- Carries diesel between a generator's base tank and a hose to the engine. One draws fuel and one returns it.
- Datum: the upper face of the tank's lid.
- Lid: 4 mm thick, with a 13.5 mm hole.
- Collar: a ring 4 mm thick with a 12.04 mm bore, welded to the tube and to the lid's upper face.
- Tank floor: 391 mm below the datum. The tank is 3,092 x 952 mm inside. Water and dirt settle on the floor, but no more than 80 L of fuel may be left behind.
- Hose coupling: DIN 2353, size 12 L, gripping the top 18 mm of the tube. A spanner must reach its nut.
- Flow: 34 L/h burned at three-quarters load.
- 600 a year.

The coupling and the collar set the outside diameter at 12 mm. Precision tube of that size may measure up to 12.08 mm, though, and the collar's 12.04 mm bore would not pass it. The collar's designer is therefore asked for a bore of 12.2 mm, which clears the largest tube by 0.12 mm and is closed by the weld. The tube stays at 12 mm, as the coupling needs. A 1.5 mm wall leaves a 9 mm bore, and the 34 L/h burned would alone move through it at only 0.15 m/s. The supply tube also draws what the other one returns, but even 200 L/h would move at no more than 0.9 m/s.

The tube reaches 370 mm below the lid's face and ends 21 mm above the floor. That keeps the mouth out of settled water and leaves 62 L behind, inside the 80 L allowed.

Above the lid it stands 40 mm. The collar takes 4 mm and the coupling 18 mm, so 18 mm of bare tube stays between them for the spanner.

It is plain S235 tube, sawn square to 410 mm, with no bends or threads because the coupling's ring grips a smooth end. That end is masked when the skid is powder coated, since paint under the ring would spoil the seal. The same tube serves for supply and return.

The part in CadQuery (millimetres):

```python
"""Dip tube."""

import cadquery as cq

FUEL_TUBE_D = 12
FUEL_TUBE_WALL = 1.5
FUEL_TUBE_TOP = 40
DIP_TUBE_L = 370

result = (
    cq.Workplane("XY", origin=(0, 0, -DIP_TUBE_L))
    .circle(FUEL_TUBE_D / 2)
    .circle(FUEL_TUBE_D / 2 - FUEL_TUBE_WALL)
    .extrude(DIP_TUBE_L + FUEL_TUBE_TOP)
)
```
